Two columns of battery cells swell with age and press on a 2 mm steel plate at each end of the stacks. This part keeps such a plate from bending. The plate is 398 wide and about 115 deep. Measured from its middle, the columns push at ±100, each with up to 4.7 kN over a patch 143 wide and 109 deep, and walls hold the plate at ±23.5 and ±176.5.

On the upper plate, M5 flange bolts, 11.8 across their heads, stand beside the walls in two rows, 35 in front of and 35 behind the patches' centre line. There is 30 of free height on the side away from the cells. The part lives indoors. Each box has two such plates, which makes 6,000 parts a year.

Between walls 153 apart, each column bends the plate with 2.35 kN x 41 mm = 96 N·m. Flat 2 mm sheet, about 115 deep, would reach 1,250 MPa, so it needs height rather than a little more thickness.

A hat section gives that height from thin sheet: 18 high, 26 across the crown, in 1.5 mm S235. Welded to the plate it has a section modulus of about 0.87 cm³, so the stress falls to about 110 MPa, under half of yield. A stronger steel would gain nothing.

The bolt heads leave 58 between their rows. The feet are 54 across, which clears the heads by 2 on each side and still gives each foot 12.5 of flat for spot welds. The rib runs the plate's full 398, so one piece serves both columns. It is laser-cut and folded four times.

CAD program (CadQuery, mm):

```python
"""Stack rib. A hat section whose feet lie on z = 0."""

import cadquery as cq

SHEET = 1.5
SHELF_W = 398
RIB_W = 54
RIB_CROWN = 26
RIB_H = 18

foot, crown = RIB_W / 2, RIB_CROWN / 2
outline = [
    (foot, 0),
    (foot, SHEET),
    (crown, SHEET),
    (crown, RIB_H),
    (-crown, RIB_H),
    (-crown, SHEET),
    (-foot, SHEET),
    (-foot, 0),
    (-crown + SHEET, 0),
    (-crown + SHEET, RIB_H - SHEET),
    (crown - SHEET, RIB_H - SHEET),
    (crown - SHEET, 0),
]
rib = cq.Workplane("YZ").polyline(outline).close().extrude(SHELF_W / 2, both=True)

# bends have SHEET as inner radius
rib = (
    rib.edges("|X")
    .filter(lambda e: abs(e.Center().y) < foot - 1 and 1 < e.Center().z < RIB_H - 1)
    .fillet(SHEET)
)
rib = (
    rib.edges("|X and (<Z or >Z)")
    .filter(lambda e: abs(e.Center().y) < foot - 1)
    .fillet(2 * SHEET)
)

result = rib
```
